- Male cone of a transport lock. Four of them hang under a floating table; when the table is driven up, they centre it and hold it.
- Carried by a rod with an 8 mm end face and an M5 thread in it.
- Seat: a fixed cone above the part, 10 mm across at its upper edge and 17 mm at its lower, sloping 30° to the horizontal. Below it continues as a 17 mm bore.
- In normal use the rod's end face is 0.42 mm below the seat's upper edge. The table then moves 1 mm to any side and 0.5 mm down, and the part must touch nothing.
- It must seat after 1 mm of lift.
- Locked, each cone is pressed up with 345 N and must resist 147 N sideways.
- The bush round it ends 9.5 mm below the seat's upper edge.
- Indoor use, 800 a year.

The cone copies the seat's 30° slope, so the two meet on a surface and not on an edge. Pressed up with 345 N, it resists 345 x tan 30° = 199 N sideways before friction, against the 147 N asked.

Its top is 8 mm across, the same as the rod's end. From there it widens to the seat's 10 mm over 0.58 mm of height. With the 0.42 mm gap, that makes the 1 mm of lift. The small top also enters the 10 mm opening when the table stands 1 mm off centre.

The outside is 14.5 mm. Moved 1 mm aside in the 17 mm bore, it still has 0.25 mm of air. Seated, it bears from 10 to 14.5 mm across: 345 N on 87 mm², or 4 MPa.

It is turned from stainless steel 303 bar, 3 mm thick with a 5.1 mm hole for an M5 screw, and tumbled. The fillet under the screw's head is up to 5.7 mm across. It would foul a sharp lower edge of the hole, and the head would not lie flat, so a 0.4 mm chamfer opens that edge to 5.9 mm.

The part in build123d (millimetres):

```python
"""Stop washer; z = 0 is its top, against the rod's end face, 0.42 below the seat's upper edge in normal use."""

from math import radians, tan
from build123d import *

CONE_SLOPE = tan(radians(30))
ROD_NECK_D = 8
CONE_D, CONE_H = 14.5, 3
HANGING = (Align.CENTER, Align.CENTER, Align.MAX)


def boss(d, z0, z1, mode=Mode.ADD):
    with Locations((0, 0, (z0 + z1) / 2)):
        Cylinder(d / 2, abs(z1 - z0), mode=mode)


cone = (CONE_D - ROD_NECK_D) / 2 * CONE_SLOPE
with BuildPart() as p:
    Cone(CONE_D / 2, ROD_NECK_D / 2, cone, align=HANGING)
    boss(CONE_D, -CONE_H, -cone)
    Hole(5.1 / 2)
    chamfer(p.edges().group_by(Axis.Z)[0].sort_by(SortBy.RADIUS)[0], 0.4)  # clears the fillet under the screw's head

result = p.part
```
